A toy's wheel axle needs a driven gear with a 3:1 reduction. The driving pinion has 10 teeth of module 0.4, a 20° pressure angle and a profile shift of +0.35, and its axis lies 8.0 mm away. The gear is pushed by hand over a plain 2.0 mm shaft end onto a 2.1 mm knurl, 2.9 mm long, and stops on a collar. Measured from that collar face, the pinion's teeth run from −0.5 to 2.3 mm, a larger wheel turns just below −0.5 mm, and a housing boss stands at 3.1 mm. Torque at motor stall is 6.8 mN m and speed is about 340 rpm, dry and indoors or out. The toy uses one, so 100,000 are needed a year.

Three to one from 10 teeth gives 30 teeth, and the 8.0 mm centre distance calls for a shift of −0.35 to match the pinion. I thin the teeth by 0.08 module, 0.03 mm, for backlash.

Acetal runs dry against another plastic gear and moulds teeth this fine. The face is 1.8 mm wide, inside the pinion's length. Tooth force at stall is 6.8/6 = 1.1 N, and 1.1/(1.8 × 0.4 × 0.3) gives about 5 MPa.

A 4 mm hub runs on to 2.9 mm, so the whole knurl is gripped and 0.2 mm is left to the housing boss. The bore is 2.04 mm, a 0.06 mm interference on the knurl's crests. Both faces are sunk 0.3 mm between hub and rim, leaving a 1.2 mm web. The gate sits there, and its stub touches nothing.

The model, in CadQuery:

```python
"""Axle gear."""

from math import acos, cos, degrees, pi, radians, sin, tan
import cadquery as cq


def polar(start, length, angle):
    return start[0] + length * cos(radians(angle)), start[1] + length * sin(radians(angle))


DRAFT = 1
KNURL_TIGHT = 0.06
CENTRE = (0, 0)
BOSS_D = 4
FINE = 0.4
AXLE_TEETH = 30
PRESSURE_ANGLE, SHIFT, THINNING = 20, 0.35, 0.08  # shift and thinning in modules
AXLE_GEAR_WIDTH = 1.8
GEAR_HUB = 2.9
GEAR_WEB = 1.2
AXLE_RECESS = (BOSS_D, 8.6)
KNURL_D = 2.1


def teeth(module, count):
    """Involute outline of a wheel with a tooth on +x, shifted inward."""
    shift, angle = -SHIFT, radians(PRESSURE_ANGLE)
    pitch = module * count / 2
    base, tip, root = pitch * cos(angle), pitch + module * (1 + shift), pitch - module * (1.25 - shift)

    def involute(a):
        return tan(a) - a

    def half(r):
        return degrees((pi / 2 + 2 * shift * tan(angle) - THINNING) / count + involute(angle) - involute(acos(min(base / r, 1))))

    middle = (base + tip) / 2
    outline = cq.Workplane("XY").moveTo(*polar(CENTRE, base, -half(base)))
    for k in range(count):
        here, there = 360 * k / count, 360 * (k + 1) / count
        outline = (
            outline
            .threePointArc(polar(CENTRE, middle, here - half(middle)), polar(CENTRE, tip, here - half(tip)))
            .lineTo(*polar(CENTRE, tip, here + half(tip)))
            .threePointArc(polar(CENTRE, middle, here + half(middle)), polar(CENTRE, base, here + half(base)))
            .lineTo(*polar(CENTRE, root, here + half(base)))
            .lineTo(*polar(CENTRE, root, there - half(base)))
            .lineTo(*polar(CENTRE, base, there - half(base)))
        )
    return outline.close()


def ring_recess(diameters, start, end):
    """Sinks a wheel's face between its hub and its rim, from and to in z."""
    return (
        cq.Workplane("XY", origin=(0, 0, start))
        .circle(diameters[1] / 2)
        .circle(diameters[0] / 2)
        .extrude(end - start)
    )


# Leaves the wheel its rim, its hub and a web in the middle.
depth = (AXLE_GEAR_WIDTH - GEAR_WEB) / 2
boss = (
    cq.Workplane("XY", origin=(0, 0, AXLE_GEAR_WIDTH))
    .circle(BOSS_D / 2)
    .extrude(GEAR_HUB - AXLE_GEAR_WIDTH, taper=DRAFT)
)
bore = cq.Workplane("XY").circle((KNURL_D - KNURL_TIGHT) / 2).extrude(GEAR_HUB)

gear = (
    teeth(FINE, AXLE_TEETH)
    .extrude(AXLE_GEAR_WIDTH)
    .cut(ring_recess(AXLE_RECESS, 0, depth))
    .cut(ring_recess(AXLE_RECESS, AXLE_GEAR_WIDTH - depth, AXLE_GEAR_WIDTH))
    .union(boss)
    .cut(bore)
)

result = gear
```
